Slag and small offcuts from a plasma cutting bed collect in loose trays on the trough's floor, one on each side of a central fume duct.

Space, in mm from the middle of a fume zone:
- Across: the duct's eave reaches 224 out, 270 above the floor. Slat supports above leave a gap from 220 to 755 out.
- Along: ledges overhead, at one end or the other of a zone, leave 348 free that way. The other way, 398 is free, up to the zone's wall.
- On one side of the duct, an open damper reaches 290 out, 150 above the floor. It is shut before the tray on that side is lifted.
- The tray must come straight up through this gap, by crane with a four-leg sling, while the slat supports stay in place. Empty, it is also moved by hand.

Duty:
- Molten dross and the arc's flame strike it directly.
- Reckon with a 45 mm layer of dross, at worst as dense as solid steel.

Eight trays serve one table, and 40 tables are built a year, so 320 are needed.

The way out sets the plan size. A tray of 680 x 520 mm, placed 228 to 748 mm from the middle, passes the eave with 4 mm to spare and the outer slat support with 7 mm. In the middle of the zone it would pass the ledge with 8 mm, which leaves no room for the sling's hooks: one that stands out more than 8 mm under a ledge catches on it. So the tray stands 25 mm off the zone's middle, away from the ledge. Then 33 mm is free at each end, for hooks that stand out 30 mm at most. Nothing on the floor locates the tray, so the crew sets it down against a 33 mm block, held to the wall at the end without a ledge, and then takes the block out.

It is folded from one laser-cut blank of S235, 5 mm thick because flame and molten metal reach it. The walls are 100 mm high. The corners stay unwelded, and some fine dross may escape where the bends meet.

A 45 mm layer fills 670 x 510 x 45 mm, or 15 litres. As solid steel that is 120 kg, on top of about 22 kg for the tray, so a full one needs the crane. Each end wall has two 25 mm holes, 400 mm apart, for the sling's hooks. Between them is a 110 x 30 mm hand hole for carrying it empty. The hook holes begin 47 mm above the tray's own floor, just over the dross. The hand hole begins at 45 mm, level with the top of the layer and with nothing to spare. The tray is painted.

The model, in OpenSCAD:

```openscad
// Dross tray. The origin is the middle of the tray's underside, not of the zone; x runs along the zone.
// The tray stands 25 mm off the zone's middle, away from the ledge, to leave room for the sling's hooks.

$fn = 96;
eps = 0.1;

HOOK_D = 25;
DROSS_L = 680;
DROSS_W = 520;
DROSS_H = 100;
DROSS_T = 5;
HAND_HOLE = [110, 30];
HAND_HOLE_Z = 65;
DROSS_HOOK_Y = [-200, 200];

// A trough with bottom corners of radius r, centred 2 * t inside the outside faces.
module trough(width, depth, t, r) {
    x = width / 2 - 2 * t;
    hull() {
        for (s = [-1, 1])
            translate([s * x, 2 * t]) circle(r);
        translate([-x - r, 2 * t]) square([2 * (x + r), depth - 2 * t]);
    }
}

// The floor with two opposite walls along x, bent at an inside radius of t.
// The walls run past the ends of the bends, up to the corner seams.
module folded_pair(length, width, depth, t, seam) {
    rotate([90, 0, 90])
        linear_extrude(length - 4 * t, center = true)
            difference() {
                trough(width, depth, t, 2 * t);
                trough(width, depth + eps, t, t);
            }
    for (s = [-1, 1])
        translate([0, s * (width - t) / 2, depth / 2 + t])
            cube([length - 2 * (t + seam), t, depth - 2 * t], center = true);
}

// Sheet folded into a floor on z = 0 and four walls.
module folded_box(length, width, depth, t, seam = 0.3) {
    folded_pair(length, width, depth, t, seam);
    rotate([0, 0, 90]) folded_pair(width, length, depth, t, seam);
}

module slot(length, width) {
    hull()
        for (s = [-1, 1])
            translate([s * (length - width) / 2, 0]) circle(d = width);
}

difference() {
    folded_box(DROSS_L, DROSS_W, DROSS_H, DROSS_T);

    translate([0, 0, HAND_HOLE_Z])
        rotate([90, 0, 90])
            linear_extrude(2 * DROSS_L, center = true) {
                slot(HAND_HOLE[0], HAND_HOLE[1]);
                for (y = DROSS_HOOK_Y)  // for a four-leg sling
                    translate([y, 0]) circle(d = HOOK_D);
            }
}
```
